- Foot of a 10 kg robot arm, between a table and the first joint. Datum: the arm's axis on the table, x to the right, y to the rear.
- Table: four M10 bolts on a 185 circle at 45° to the axes, and two 8 mm dowels at (0, ±92.5) standing 12 mm proud.
- Joint: seats 64 mm up, on a 148 mm face with a 116 mm pilot 2 mm high. Twelve M5 screws on a 132 circle stand in this part, 13 mm deep.
- Supply: a 20 mm connector enters from the right, 36 mm up. Its 36 mm high block stands on this part, held by two M4 from below at (81, ±17). Wires go up through the middle.
- An M5 earthing screw inside.
- Load: 459 N m in any direction. 200 a year.

Nearly every surface here is round about the arm's axis, so the base is turned from thick 6061-T6 tube, then drilled and black anodised.

A foot 220 mm across and 18 mm thick carries the bolts; in the worst direction one of them takes 459 / 0.185 = 2.5 kN. Its thickness also puts the connector block's axis at 36 mm. The barrel above is 149 mm outside and 116 inside. The joint's threads set that wall: 16.5 mm leaves more than 5 mm of metal on both sides of each M5.

The bore is the pilot as well and runs down to a 10 mm ledge, which holds the earthing screw. The front dowel gets a round hole, the rear one a radial slot, so a small error in their spacing can't jam the foot. Counterbores in the underside keep the block's screw heads clear of the table.

The model, in build123d:

```python
"""Base."""

import math
from types import SimpleNamespace
from build123d import *

PITCH = {2: 0.4, 3: 0.5, 4: 0.7, 5: 0.8, 6: 1, 8: 1.25, 10: 1.5, 12: 1.75}
CLEAR = {2: 2.4, 3: 3.4, 4: 4.5, 5: 5.5, 6: 6.6, 8: 9, 10: 11}
HEAD = {2: 3.8, 3: 5.5, 4: 7, 5: 8.5, 6: 10, 8: 13, 10: 16}
WASHER = {3: (7, 0.5), 4: (9, 0.8), 5: (10, 1)}  # diameter, thickness
LEAD_IN = 0.5
SHOULDER_HEIGHT = 163
CAP_BOSS = 5.5
GASKET_W = 2.5
BAND_SEAT = 1.5
PILOT_H = 2
BOARD_POST = 15
BOARD_T = 1.6
BEARING_LIP = 1.5
BRAKE_GAP = 0.5
BRAKE_WHEEL_T = 3
SLIP_RING_T = 0.5
ENCODER_T = 2
CARRIER_T = 2.3
TAIL_W = 4
SLIP = 0.04
RING_SLIDE = 0.01


def coupling_size(**sizes):
    """A keyhole coupling. twist: degrees from keyhole to seat; lock_m, lock_l: its two lock screws."""
    s = SimpleNamespace(**sizes)
    s.keyhole = WASHER[s.coupling_m][0] + 0.5
    s.rim_r = s.face_r - BAND_SEAT
    s.neck_r = s.coupling_r - s.keyhole / 2 - 0.5
    s.lock_thread = s.lock_l + 1 + 2 * PITCH[s.lock_m]
    return s


def joint_size(**sizes):
    """A joint module. Heights run from the housing's output edge toward the cap; the side branch points along +x."""
    s = coupling_size(**sizes)
    s.case_r = s.bore_r - 0.3
    s.spline_top = s.roller_w + s.cup_l
    s.spline_z = s.spline_top - s.spline_w
    s.case_top = s.spline_top - PILOT_H
    s.wall_z = s.spline_top + s.ring_m + 0.5
    s.ledge_z = s.wall_z + 3
    s.ledge_top = s.ledge_z + s.ledge_t
    s.front_bearing_z = s.wall_z + s.seal_w
    s.wall_top = s.front_bearing_z + s.ball_w
    s.stator_z = s.wall_top + 1.5
    s.motor_top = s.stator_z + s.stator_l + 3
    s.rear_bearing_z = s.motor_top - PILOT_H
    s.plate_top = s.rear_bearing_z + s.ball_w + 1.5
    s.wheel_z = s.plate_top + 0.5
    s.wheel_bore = s.ball_bore + 2 * SLIP_RING_T
    s.bolt_z = s.plate_top + s.bolt_d / 2 + 0.2
    s.guide_r = s.wheel_r + BRAKE_GAP + s.guide_l
    s.guide_w = s.bolt_d + 6
    s.carrier_z = s.wheel_z + BRAKE_WHEEL_T + 0.1
    s.tail_z = s.carrier_z + CARRIER_T
    s.ring_z = s.tail_z + TAIL_W
    s.ring_top = s.ring_z + ENCODER_T
    s.board_z = s.plate_top + BOARD_POST
    s.board_top = s.board_z + BOARD_T
    s.top = s.board_top + s.headroom + CAP_BOSS
    s.rib_top = s.top - CAP_BOSS - s.cap_post
    s.cap_post_r = s.bore_r - 3
    s.rebate_r = s.barrel_r - GASKET_W
    s.shim_z = s.rear_bearing_z + s.ball_w
    s.washer = (s.ball_d - 2 * BEARING_LIP, s.ball_d - 0.2)
    s.post_r = (s.stator_d + s.motor_d) / 4
    s.lead_r = s.stator_d / 2 - s.lead_hole / 2 - 2
    s.tube_z = -s.gap
    s.journal_d = s.tube_d - RING_SLIDE
    s.cup_bore = s.tube_d + 4
    s.hub_d = s.ball_bore - 1
    s.seat_d = s.ball_bore + 0.008  # k5
    s.carrier_bore = s.tail_d - 2
    s.register_d = s.tail_d + 2
    return s


SHOULDER = joint_size(
    name="Shoulder", barrel_r=74.5, face_r=74, bore_r=70, out=88, seam=148, blend=8, ribbed=True, ledge_t=7, ledge_r=62, ledge_m=6, ledge_l=30, ledge_screws=12, window=26,
    gap=11, rim=6, pilot_r=58, coupling_r=66, coupling_m=5, couplings=12, coupling_l=20, thread_l=14.5, twist=11, lock_m=4, lock_l=12,
    roller_bore=36, roller_d=120, roller_w=15, roller_pitch=80, outer_r=52.5, outer_l=20, ring_m=5, ring_screws=8, inner_r=24, inner_m=6, inner_l=30, inner_dowel_l=32,
    gear=32, ratio=120, cup_d=82, cup_l=40, boss_t=9, spline_d=110, spline_w=14, spline_r=50, spline_l=25, spline_screws=16, spline_dowel_l=24,
    stator_d=94, stator_bore=56, stator_l=54, motor_d=108, lead_hole=10, ball="6805", ball_bore=25, ball_d=37, ball_w=7, ball_split=28.8, seal_d=32, seal_w=4,
    tube_d=17, tube_bore=15, tail="6703", tail_d=23, tube_seal_d=23, wheel_r=24, bolt_d=5, guide_l=7, solenoid=(20, 16, 13), slip=6,
    board_r=58, side_r=57.5, tube_bus="Heavy", side_bus="Heavy", tube_power_y=32, side_power_x=25, motor_plug=(-24, -2), headroom=25,
    cap_post=55, dowel_angles=(0, 225), waves=8, preload=65, heat_x=(-49, -8), heat_y=(4, 20), heat_screw_x=(-40, -30), heat_cove=6.2,
    rated=280, peak=459, speed=150, motor="3.4 N m at 3000 rpm, 1070 W", amps=24.5, grams=dict(outer=660, inner=430, spline=420, cup=230, cam=240, stator=1500, rotor=540, solenoid=24, bolt=4))
BASE_D, BASE_T, BASE_CIRCLE, BASE_DOWEL = 220, 18, 185, 8
BASE_SLOT = 10  # the rear dowel stands in a radial slot
BASE_H = SHOULDER_HEIGHT - SHOULDER.out - SHOULDER.gap
SOCKET_Z = 36
SOCKET_X = 96
SOCKET_HOLE = 20
SOCKET_BLOCK_SCREWS = [(81, -17), (81, 17)]
BASE_LEDGE_R, BASE_LEDGE_T, BASE_EARTH_AT = 44, 10, (-51, 0)  # the earth screw inside the base
DOWN = (Align.CENTER, Align.CENTER, Align.MAX)


def level(z):
    return Plane.XY.offset(z)


def underside(z):
    """Looks down, so its y is the piece's -y."""
    return Plane((0, 0, z), x_dir=(1, 0, 0), z_dir=(0, 0, -1))


def polar(r, angle):
    return (r * math.cos(math.radians(angle)), r * math.sin(math.radians(angle)))


def circle_of(r, count, phase=0.5):
    return [polar(r, (k + phase) * 360 / count) for k in range(count)]


def outline(points, plane=Plane.XY):
    """A closed outline. A third number rounds that corner; a negative one chamfers it."""
    with BuildSketch(plane) as sketch:
        with BuildLine():
            ends = []
            for k, point in enumerate(points):
                corner, size = Vector(*point[:2]), point[2] if len(point) > 2 else 0
                a, b = ((Vector(*points[i % len(points)][:2]) - corner).normalized() for i in (k - 1, k + 1))
                reach = size / math.tan(math.radians(a.get_angle(b)) / 2) if size > 0 else -size
                ends.append((corner + a * reach, corner + b * reach))
                if size > 0:
                    TangentArc(*ends[-1], tangent=-a)
                elif size < 0:
                    Line(*ends[-1])
            for (_, start), (end, _) in zip(ends, ends[1:] + ends[:1]):
                if (end - start).length > 1e-6:
                    Line(start, end)
        make_face()
    return sketch.sketch


def half_section(points):
    """(radius, z) points of a turned piece."""
    return outline(points, Plane.XZ)


def drill(plane, points, d, depth):
    with Locations(plane), Locations(*points):
        Cylinder(d / 2, depth, align=DOWN, mode=Mode.SUBTRACT)


def tap(plane, points, m, depth):
    """A blind thread, with the tap drill three pitches deeper."""
    drill(plane, points, m, depth)
    drill(plane, points, m - PITCH[m], depth + 3 * PITCH[m])


def counterbore(plane, points, m, sink, depth):
    drill(plane, points, CLEAR[m], depth)
    drill(plane, points, HEAD[m] + 1, sink)


CENTRE = [(0, 0)]
BASE_BOLTS = circle_of(BASE_CIRCLE / 2, 4)
BASE_DOWELS = circle_of(BASE_CIRCLE / 2, 2)


def coupling_holes(s):
    return circle_of(s.coupling_r, s.couplings)


def coupling_seat(s, face):
    """A pilot recess, and a ring of threads for the standing hexagon screws."""
    drill(face, CENTRE, 2 * s.pilot_r, PILOT_H + 0.5)
    tap(face, coupling_holes(s), s.coupling_m, s.thread_l)


s = SHOULDER
with BuildPart() as base:
    revolve(half_section([(BASE_LEDGE_R, 0), (BASE_D / 2, 0, -LEAD_IN), (BASE_D / 2, BASE_T, -2), (s.face_r + 0.5, BASE_T), (s.face_r + 0.5, BASE_H, -LEAD_IN),
                          (s.pilot_r, BASE_H, -LEAD_IN), (s.pilot_r, BASE_LEDGE_T), (BASE_LEDGE_R, BASE_LEDGE_T)]))
    drill(level(BASE_LEDGE_T), [BASE_EARTH_AT], 5, BASE_LEDGE_T)  # the lug's seat is masked for anodising
    coupling_seat(s, level(BASE_H))
    drill(level(BASE_T), BASE_BOLTS, CLEAR[10], BASE_T)
    drill(level(BASE_T), BASE_DOWELS[1:], BASE_DOWEL + SLIP, BASE_T)
    with BuildSketch(), Locations(BASE_DOWELS[0]):
        SlotOverall(BASE_SLOT, BASE_DOWEL + SLIP, rotation=90)
    extrude(amount=BASE_T, mode=Mode.SUBTRACT)
    counterbore(underside(0), SOCKET_BLOCK_SCREWS, 4, 6, BASE_T)
    drill(Plane.YZ.offset(SOCKET_X), [(0, SOCKET_Z)], SOCKET_HOLE, SOCKET_X)

result = base.part
```
